The feedback cable of a servo motor ends in a plug that is set down on five upright pins, then covered by a hood. Datum: the middle of the pin row, on the socket's top face; the cable comes from the front.
- Pins: 1 mm diameter, 2.7 mm apart, 3.2 mm high.
- Contacts: right-angle crimp sockets, 1.84 mm wide, 1.8 mm deep and 3.4 mm high, centred on the pins. Their crimp barrels reach 3.4 mm forward. They are fitted after crimping.
- A fence, 7 mm wide and 4.6 mm high, stands 1.95 mm behind the row, with a 1.7 mm slot in its middle. The plug must fit one way round only.
- Free room: 4.2 mm ahead of the row and 7.4 mm to each side. The hood's roof is 7.9 mm above the socket.
- The plug must not work loose under vibration. The signals run on 5 V, at up to about 90 °C.
- Yearly need: 20,000.

A housing with five small cells calls for moulding; PBT-GF30 V0 keeps its shape at 90 °C.

The body is 14.4 mm wide, 5.8 mm from front to rear and 5 mm high, with 1° of draft. Its cells are open at the front, so a crimped contact is pushed straight in with its wire. Each cell is 1.8 mm wide and grips the contact by 0.04 mm; 0.9 mm of wall separates it from the next.

The floor is 0.8 mm thick. Its holes narrow upward from 1.6 to 1.1 mm and guide the pins into the contacts.

The body reaches 4 mm ahead of the row but only 1.8 mm behind it, where a 1.4 mm key enters the fence's slot. Turned round, the long side would strike the fence before the pins engage.

There is no latch. A fin on top, 7 x 1.2 mm and 2.75 mm high, ends 0.15 mm below the hood's roof, so the closed hood keeps the plug on its pins.

CAD program (CadQuery, mm):

```python
"""Encoder plug. The middle of the pin row lies at x = -3.6, y = 18.5; z = 0 is the socket's top face, and y runs rearward."""

import cadquery as cq

PLASTIC_DRAFT = 1
LEAD_IN = 0.3
POWER, ENCODER = 1, -1
HOOD_H = 11.2
HOOD_WALL = 1.5
MOULD_PLAY = 0.15
BASE_T = 1.8
SOCKET_AT = 18.5
ROW_END = 9
CONTACT_PITCH = {POWER: 3.8, ENCODER: 2.7}
CONTACT_COUNT = {POWER: 4, ENCODER: 5}
CONTACT_D = 1
CONTACT_PLAY = 0.05
CELL_W = 1.8
CELL_H = 3.4
PLUG_WALL = 0.8
PLUG_FRONT = 4
FENCE_T = 1.2
PLUG_KEY_W = 1.4
FIN_W = 7
FIN_T = 1.2
PLUG_H, PLUG_END = CELL_H + 2 * PLUG_WALL, CELL_W / 2 + PLUG_WALL + 0.1


def contacts(hand):
    return sorted((hand * (ROW_END - k * CONTACT_PITCH[hand]), SOCKET_AT) for k in range(CONTACT_COUNT[hand]))


def row_length(hand):
    return (CONTACT_COUNT[hand] - 1) * CONTACT_PITCH[hand]


def socket_centre(hand):
    return hand * (ROW_END - row_length(hand) / 2), SOCKET_AT


hand = ENCODER

x, y = socket_centre(hand)
half_w = row_length(hand) / 2 + PLUG_END
plug = (
    cq.Workplane("XY", origin=(x, y, 0))
    .polyline([
        (-half_w, -PLUG_FRONT),
        (half_w, -PLUG_FRONT),
        (half_w, PLUG_END),
        (PLUG_KEY_W / 2, PLUG_END),
        (PLUG_KEY_W / 2, PLUG_END + FENCE_T),
        (-PLUG_KEY_W / 2, PLUG_END + FENCE_T),
        (-PLUG_KEY_W / 2, PLUG_END),
        (-half_w, PLUG_END),
    ])
    .close()
    .extrude(PLUG_H, taper=PLASTIC_DRAFT)
)
fin = (
    cq.Workplane("XY", origin=(x, y, PLUG_H))
    .rect(FIN_W, FIN_T)
    .extrude(HOOD_H - HOOD_WALL - MOULD_PLAY - BASE_T - PLUG_H, taper=PLASTIC_DRAFT)
)
cells = (
    cq.Workplane("XY", origin=(0, -PLUG_FRONT - CELL_W / 2, PLUG_WALL))
    .pushPoints(contacts(hand))
    .box(CELL_W, PLUG_FRONT + CELL_W, CELL_H, centered=(True, False, False))
)
cone = cq.Solid.makeCone(CONTACT_D / 2 + LEAD_IN, CONTACT_D / 2 + CONTACT_PLAY, PLUG_WALL)
lead_ins = cq.Workplane("XY").pushPoints(contacts(hand)).eachpoint(lambda loc: cone.moved(loc), combine=True)

result = plug.union(fin).cut(cells).cut(lead_ins)
```
